Each track of a 4.9 t robot is carried by two upright plates side by side, and this is one of them; 80 are needed a year, for mud and water. With x rearward from the front wheel's axis and z up from the ground, it holds 76 mm wheel housings at (0, 145) and (567, 366), 100 × 60 mm cross members with 16 mm corners, centred at (180, 230) and (1350, 230), M16 pivots at z 104 and x 426, 506, 978 and 1058, M10 bolts at (466, 82) and (1018, 82), and M20 bolts at (565, 231), (1305, 138) and (1445, 138), the first loaded with 20 kN along x. It stops four 76 mm road wheel housings, at z 130 and x 328, 604, 880 and 1156, after 17 mm of rise, and clears the track's inside at z 45 and a bridge above z 195 that comes forward to x 1435.

Everything on this plate lies in one plane, so a flat laser-cut profile does the whole job, and the same profile serves all four places. It is 6 mm S355: the 20 kN on the M20 bolt presses 20,000 / (20 × 6) = 167 MPa on its hole.

The cross members pass through closed windows, 1 mm wider on each side, and are welded in; 19 mm of plate stays above them. A rolled tube may be 0.8 mm too wide and 0.6 mm too high, and windows only 0.6 and 0.5 mm larger than the tube would stop it, so these are 102 × 62 mm, centred on the tubes. Square corners would leave 8 mm gaps at the tube's round ones, too wide for a fillet weld; the windows' 15 mm corners leave about 2 mm. The two wheel housings sit in 76.4 mm holes for welding, the upper one on a tower that rises to z 414.

Over the road wheels the underside is at z 185, where their housings strike after 17 mm. At the pivots two ears come down to z 68, which leaves 23 mm over the track. The rear end steps down to z 180 and so runs under the bridge. A window behind the front wheel leaves a 24 mm bar below it.

CAD program (CadQuery, mm):

```python
"""Frame plate, with x = 0 lying 770 mm behind the front wheel's axis and z = 0 on the ground. Comes down only at the front wheel, at the pivots and under the bridge."""

import math

import cadquery as cq

SIDES = NEAR, FAR = -1, 1
CLEAR = {4: 4.5, 5: 5.5, 6: 6.6, 8: 9, 10: 11, 12: 13.5, 14: 15.5, 16: 17.5, 20: 22}  # ISO 273 clearance holes
BELLY_Z = 260
TRACK_T = 45
FRONT_R = 100
ROAD_R = 85
FRONT_WHEEL = (-770, TRACK_T + FRONT_R)
RETURN_WHEEL = (-203, 366)
ROAD_X, ROAD_PITCH = -442, 276
ROAD_WHEELS = [(ROAD_X + k * ROAD_PITCH, TRACK_T + ROAD_R) for k in range(4)]
FRAME_T = 6
FRAME_Z = (98, 280)
FRAME_END = 650
FRAME_WINDOW, FRAME_BAR_Z = (-705, -535, 148, 182), 124  # behind the front wheel, and the underside of the bar below it
FRAME_NOSE = (715, 180)  # end and top of the plate's reach under the bridge
BOGIE_PIN = (40, 104)
BOGIE_SWING = 10
BOGIE_STOP_Z = 82
BOGIE_EAR = (70, 68)
BOGIE_XS = [ROAD_X + (2 * k + 0.5) * ROAD_PITCH for k in range(2)]
HOUSING_D = 76
CROSS_XS = (-590, 580)
CROSS_W = 100
CROSS_H = 60
CROSS_GAP, CROSS_CORNER = 1, 15  # the windows' room on each side, for a rolled tube's tolerance, and their corner radius
FORK_BOLTS = ((535, 138), (675, 138))
FORK_BOLT_D = 20
RECOIL_X = -205
RECOIL_Z = 231


def outline(*corners):
    """A closed sketch; a third number rounds that corner."""
    points = [c[:2] for c in corners]
    sketch = cq.Sketch().polygon(points + points[:1])
    for x, y, radius in corners:
        sketch = sketch.reset().vertices(cq.selectors.NearestToPointSelector((x, y, 0))).fillet(radius)
    return sketch.reset()


def side():
    """The plate's far face, looking through its thickness."""
    return cq.Workplane("XZ", origin=(0, FRAME_T / 2, 0))


def window(x0, x1, z0, z1, radius):
    return (
        side()
        .center((x0 + x1) / 2, (z0 + z1) / 2)
        .rect(x1 - x0, z1 - z0)
        .extrude(FRAME_T)
        .edges("|Y")
        .fillet(radius)
    )


BOGIE_PINS, BOGIE_STOPS = [(x + s * BOGIE_PIN[0], BOGIE_PIN[1]) for x in BOGIE_XS for s in SIDES], [(x, BOGIE_STOP_Z) for x in BOGIE_XS]
BOGIE_AXLE = (ROAD_WHEELS[1][0] - BOGIE_PINS[1][0], ROAD_WHEELS[1][1] - BOGIE_PINS[1][1])  # from an arm's pin
SWING = math.radians(BOGIE_SWING)
FRAME_SILL = BOGIE_PIN[1] + BOGIE_AXLE[0] * math.sin(SWING) + BOGIE_AXLE[1] * math.cos(SWING) + HOUSING_D / 2  # the road wheels' housings stop against it

(low, top), (x, z), (nose, ledge), sill = FRAME_Z, RETURN_WHEEL, FRAME_NOSE, FRAME_SILL
first, last = ROAD_WHEELS[0][0], ROAD_WHEELS[-1][0]
reach, foot = BOGIE_EAR
ears = [corner for px in BOGIE_XS for corner in ((px - reach - 20, sill, 12), (px - reach, foot, 35), (px + reach, foot, 35), (px + reach + 20, sill, 12))]
profile = outline(
    (-802, low, 25), (-736, low, 25), (-705, FRAME_BAR_Z, 20), (first - 82, FRAME_BAR_Z, 20), (first - 52, sill, 12), *ears, (last + 55, sill, 12), (last + 100, low, 25),
    (nose, low, 15), (nose, ledge, 15), (FRAME_END, ledge, 10), (FRAME_END, top, 10), (x + 120, top, 30), (x + 40, z + 48, 30), (x - 40, z + 48, 30), (x - 130, top, 30),
    (-670, top, 20), (-725, 196, 30), (-805, 196, 25), (-822, 145, 25),
)

plate = (
    side()
    .placeSketch(profile)
    .extrude(FRAME_T)
    .pushPoints([FRONT_WHEEL, RETURN_WHEEL])
    .circle((HOUSING_D + 0.4) / 2)
    .cutThruAll()
    .pushPoints([*FORK_BOLTS, (RECOIL_X, RECOIL_Z)])
    .circle(CLEAR[FORK_BOLT_D] / 2)
    .cutThruAll()
    .pushPoints(BOGIE_PINS)
    .circle(CLEAR[16] / 2)
    .cutThruAll()
    .pushPoints(BOGIE_STOPS)
    .circle(CLEAR[10] / 2)
    .cutThruAll()
    .pushPoints([(x - 105, 225)])
    .slot2D(50, 26, 90)
    .cutThruAll()
)
for cross in CROSS_XS:
    plate = plate.cut(window(cross - CROSS_W / 2 - CROSS_GAP, cross + CROSS_W / 2 + CROSS_GAP, BELLY_Z - CROSS_H - CROSS_GAP, BELLY_Z + CROSS_GAP, CROSS_CORNER))
plate = plate.cut(window(*FRAME_WINDOW, 14))

result = plate
```
